A solenoid lock keeps the rear cable door of a switchgear cabinet shut while the cable is live. A bracket has to carry it from the frame's right rear post.

- Distances are from the post's inner edge, and forward from the frame's rear face. The post offers a 4 mm thick edge, flush with that face.
- The lock hangs under the bracket. It is 30 mm wide and 70 mm long, from 50 to 120 mm, with its middle 30 mm forward.
- Two M4 screws enter it from above: one at 65 mm, 20 mm forward, the other at 100 mm, 40 mm forward.
- Its bolt comes out at the 120 mm end, away from the post, into a keeper 5 mm further on.
- The door closes on the rear face.
- A hand that tries the door pulls the bolt rearward with 100 N.
- Yearly need: 400.

The lock needs a level seat, and the post offers only an upright edge. A 120 mm length of 50 x 50 x 4 mm steel angle has a leg for each. It is sawn, drilled, welded to the post and powder coated with the frame.

The upright leg lies flush with the rear face, clear of the door. The level leg covers the lock's full width, which ends 45 mm forward, and has two 4.5 mm holes for the M4 screws. The bracket stops level with the lock's nose, so the bolt comes out freely.

The weak place is the joint, where only the upright leg meets the post. The pull bends that leg across its 4 mm: 100 x 125 / (50 x 4²/6) = 94 MPa. By the same sum it would yield at about 250 N. I accept that for a lock that has to stop a hand, not a crowbar.

CAD program (build123d, mm):

```python
"""Lock bracket.

x runs away from the post, from the middle of the bracket's length, so that the post's inner edge is at x = -60;
y runs forward from the frame's rear face, and z up from the lock's seat.
WIDTH, DEPTH and SOLENOID_AT, the top of the lock's nose, are in the cabinet's coordinates: from its left side, front face and floor.
SOLENOID_SCREWS are measured from that nose, toward the post and rearward.
"""

from build123d import *

WIDTH = 1100
DEPTH = 1200
ANGLE, ANGLE_T = 50, 4
SOLENOID_AT = (930, DEPTH - 30, 610)
SOLENOID_SCREWS = [(20, -10), (55, 10)]
LOCK_BRACKET_L = WIDTH - ANGLE - SOLENOID_AT[0]
CLEAR = {3: 3.4, 4: 4.5, 5: 5.5, 6: 6.6, 8: 9, 10: 11, 12: 13.5}
ADD, CUT = Mode.ADD, Mode.SUBTRACT
ORIGIN = [(0, 0)]
SKETCH_PLANES = {"x": (Plane.YZ, Vector(1, 0, 0)), "y": (Plane.XZ, Vector(0, 1, 0)), "z": (Plane.XY, Vector(0, 0, 1))}


def both(size):
    return (-size / 2, size / 2)


def extent(span):
    return span[1] - span[0]


def outline(*corners):
    """A sketch through (u, v) corners; a third number rounds that corner."""
    with BuildSketch() as sketch:
        Polygon(*[corner[:2] for corner in corners], align=None)
        for radius in sorted({corner[2] for corner in corners if corner[2:] and corner[2]}):
            spots = [Vector(corner[:2]) for corner in corners if corner[2:] == (radius,)]
            fillet([v for v in sketch.vertices() if any((Vector(v) - spot).length < 1e-4 for spot in spots)], radius)
    return sketch.sketch


def prism(sketch, axis, span, mode=ADD):
    """Extrudes a sketch along an axis; its (u, v) are (y, z), (x, z) or (x, y)."""
    plane, way = SKETCH_PLANES[axis]
    extrude((Pos(way * min(span)) * plane.location * sketch).faces(), abs(extent(span)), dir=way, mode=mode)


def rounds(d, axis, span, spots=ORIGIN, mode=ADD):
    middle = sum(span) / 2
    with Locations(*[{"x": (middle, u, v), "y": (u, middle, v), "z": (u, v, middle)}[axis] for u, v in spots]):
        Cylinder(d / 2, abs(extent(span)), rotation={"x": (0, 90, 0), "y": (90, 0, 0), "z": (0, 0, 0)}[axis], mode=mode)


def holes(d, axis, span, spots=ORIGIN):
    rounds(d, axis, span, spots, CUT)


def angle_section(u, v):
    """Steel angle with its heel at the origin and legs to u and v."""
    tu, tv = (ANGLE_T if leg > 0 else -ANGLE_T for leg in (u, v))
    return outline((0, 0), (u, 0), (u, tv), (tu, tv), (tu, v), (0, v))


length = LOCK_BRACKET_L
d = CLEAR[4]
spots = [(LOCK_BRACKET_L / 2 - x, DEPTH - SOLENOID_AT[1] - y) for x, y in SOLENOID_SCREWS]

with BuildPart() as part:
    prism(angle_section(ANGLE, ANGLE), "x", both(length))
    if spots:
        holes(d, "z", (0, ANGLE_T), spots)

result = part.part
```
